- This part bounds one edge of a 300 mm strip of wall under shot blast, and turns stray rebound into a mouth behind it.
- Measure x from the strip's centre, depth from the wall, and height from the machine's base.
- Mouth: in a plate whose face is at depth 98, edge at x = 151, heights 479 to 770.
- Below: a chute panel reaching x = 153. There its top face is at height 464.6 at depth 97.5, and at 506.5 at its front edge, depth 25. A brush carries on from there at the same slope.
- Above: a 4 mm rebound plate ending at x = 150. Its upper face is at height 765.4 at depth 97.5, and at 689.2 at its front edge, depth 12.8.
- Both neighbours are joined to it permanently.
- Keep inside x = 154.5, where a roller's screw begins.
- Stay at least 10 mm off the wall.
- Steel shot strikes it at up to 71 m/s, mostly glancing.
- Needed: 20 a year.

Glancing steel shot would soon cut through mild steel, so the shield is 4 mm wear steel of 450 HB. It is laser-cut and left flat: plate this hard is poor to fold, and nothing here needs a fold.

The inner face stands at x = 150, 1 mm inside the mouth's edge, so rebound meets no ledge on its way in. The outer face at 154 leaves 0.5 mm to the roller's screw.

Top and bottom edges follow the two sloping neighbours. The blank is therefore a trapezium 85.5 mm deep, about 301 mm high at the rear and 174 mm at the front, and both weld seams are straight. It ends 0.5 mm short of the plate behind and 12 mm short of the wall. The corners have a 1 mm radius. Low-hydrogen welding guards the hard steel against cracks; plate this thin needs no preheating.

The part in build123d (millimetres):

```python
"""Side shield."""

from functools import cache
from math import radians, tan
from build123d import *

RUBBER = 3
RIM_NEAR = 12
SKIRT_AT = 65
SKIRT_BACK = SKIRT_AT + RUBBER
FRAME_H = 30
BACK_T = 4
BACK = SKIRT_BACK + FRAME_H + BACK_T
BACK_FACE = BACK - BACK_T
MOUTH_Z = (479, 770)
STRIP = 150
SHIELD_T = 4
SHIELD_GAP = 0.5
SHIELD_OUT, SHIELD_REAR = STRIP + SHIELD_T, SHIELD_GAP - BACK_FACE
REBOUND_SLOPE = 42
CHUTE_Z, CHUTE_HALF, CHUTE_SLOPE = 376, SHIELD_OUT - 1, 30


def contour(*corners, mode=Mode.ADD):
    """A polygon in the open sketch; a corner's third number is its radius."""
    add(rounded(corners), mode=mode)


def rounded(corners):
    with BuildSketch() as shape:
        Polygon(*[c[:2] for c in corners], align=None)
        for corner in corners:
            if len(corner) > 2:
                fillet(shape.vertices().sort_by_distance(corner[:2])[0], corner[2])
    return shape.sketch


CHUTE_RISE = tan(radians(CHUTE_SLOPE))
REBOUND_FALL = tan(radians(REBOUND_SLOPE))


def on_chute(x, y, raised):
    return Vector(x, y, CHUTE_Z + raised + CHUTE_RISE * (x + y + BACK_FACE))


def on_rebound_plate(y):
    """A point of its upper face, which passes just under the top of the mouth."""
    return Vector(0, y, MOUTH_Z[1] - SHIELD_GAP - REBOUND_FALL * (y + BACK))


@cache
def make_side_shield():
    """Bounds the strip, turns the edge of the rebound into the mouth, and keeps it off the upper roller.

    Drawn flat: x is minus the depth from the wall, y the height, and z the thickness, from the inner face outward.
    """
    edges = (SHIELD_REAR, -RIM_NEAR)
    with BuildPart() as shield:
        with BuildSketch():
            contour(*[(y, on_chute(CHUTE_HALF, y, 0).Z, 1) for y in edges], *[(y, on_rebound_plate(y).Z, 1) for y in reversed(edges)])
        extrude(amount=SHIELD_T)
    return shield.part


result = make_side_shield()
```
